A gas regulator hangs from its cylinder valve by this tube, which brings in the gas and carries the loose nut that draws the two together. Distances run outward from the regulator body's face.

- Body port: Rp 1/4, 11 mm of full thread. The tube goes 10 mm in, at 25 N m, and stays for good.
- Cylinder valve (CGA 580): its seat takes a round nose of 9.5 mm radius, metal to metal.
- Nut: 28.5 mm long, bore 13.5 mm, opening to 19.3 mm at 25.7 mm from its rear end; this step pulls on the tube. The nut goes on before the tube is fitted.
- With the nut tight, its rear end stands at least 22 mm out, so that a spanner clears the gauge.
- Filter: a porous plug 6 mm long and 6.06 mm across, pressed in behind the nose's face.
- Pressure: 250 bar, with a factor of 2 on yield. The regulator weighs under 0.85 kg.
- 50,000 a year.

The nut sets the length. Its step bears on a shoulder 51.5 mm out, which puts the nut's rear end 25.8 mm from the body, and the nose ends at 67.5 mm. The shank is 13.16 mm, the size of the R 1/4 thread, so it is turned to one diameter and the nut slides over it.

The 19 mm head ends in a true sphere of 9.5 mm radius. Six flats, 17 mm across, are milled on the head for the 25 N m. They run out before the front of the nose, which stays round where it seals.

C360 brass bar machines fast and gives a clean seat. The passage is 5.5 mm for the inner half and 4.5 mm for the outer, so it can be drilled from both ends. At the thread's root, 250 bar gives about 41 MPa of hoop stress, a third or less of the bar's yield. A 6 mm pocket, 8 mm deep, grips the filter and keeps it 2 mm behind the face.

The model, in CadQuery:

```python
"""Inlet nipple: z runs outward from its inner end, which lies 10 mm inside the body's face."""

import math
import cadquery as cq

PIPE4_D, PIPE4_PITCH = 13.16, 25.4 / 19  # R 1/4, at the gauge plane
PIPE_TAPER, HAND_TIGHT = 1 / 16, 6  # from the small end to the gauge plane

NIPPLE_L, NOSE_Z, NOSE_D, NOSE_AF = 77.5, 61.5, 19, 17
NIPPLE_BORE, SHANK_BORE = 4.5, 5.5
FILTER_D = 6
FILTER_SEAT = NIPPLE_L - 8

# The taper pipe thread starts with a chamfer at its small end
lead = 0.75 * PIPE4_PITCH
small_r = (PIPE4_D - HAND_TIGHT * PIPE_TAPER) / 2

# The nose is rounded between its side and the cone at the tip
nose_r = NOSE_D / 2
tip_r, tip_h = 8.5 / 2, 2.8
turn = math.atan2(nose_r - tip_r, tip_h)
round_z = NIPPLE_L - tip_h - nose_r * math.tan(turn / 2)

nipple = (
    cq.Workplane("XZ")
    .moveTo(0, 0)
    .lineTo(small_r - lead, 0)
    .lineTo(small_r + lead * PIPE_TAPER / 2, lead)
    .lineTo(PIPE4_D / 2, HAND_TIGHT)
    .lineTo(PIPE4_D / 2, NOSE_Z)
    .lineTo(nose_r - 0.3, NOSE_Z)
    .lineTo(nose_r, NOSE_Z + 0.3)
    .lineTo(nose_r, round_z)
    .threePointArc(
        (nose_r * math.cos(turn / 2), round_z + nose_r * math.sin(turn / 2)),
        (nose_r * math.cos(turn), round_z + nose_r * math.sin(turn)),
    )
    .lineTo(tip_r, NIPPLE_L)
    .lineTo(0, NIPPLE_L)
    .close()
    .revolve(360, (0, 0), (0, 1))
)

# Hexagon, corners on x
flats = cq.Workplane("XY").polygon(6, NOSE_AF / math.cos(math.radians(30))).extrude(NIPPLE_L)
nipple = nipple.intersect(flats)

# The shank bore ends in the drill's cone
shank_bore = (
    cq.Workplane("XZ")
    .polyline([
        (0, 0),
        (SHANK_BORE / 2, 0),
        (SHANK_BORE / 2, NIPPLE_L / 2),
        (0, NIPPLE_L / 2 + SHANK_BORE / 2 / math.tan(math.radians(59))),
    ])
    .close()
    .revolve(360, (0, 0), (0, 1))
)

nipple = (
    nipple
    .cut(cq.Workplane("XY").circle(NIPPLE_BORE / 2).extrude(NIPPLE_L))
    .cut(shank_bore)
    .cut(cq.Workplane("XY", origin=(0, 0, FILTER_SEAT)).circle(FILTER_D / 2).extrude(NIPPLE_L - FILTER_SEAT))
    .faces(">Z")
    .edges(cq.selectors.RadiusNthSelector(0))
    .chamfer(0.3)
)

result = nipple
```
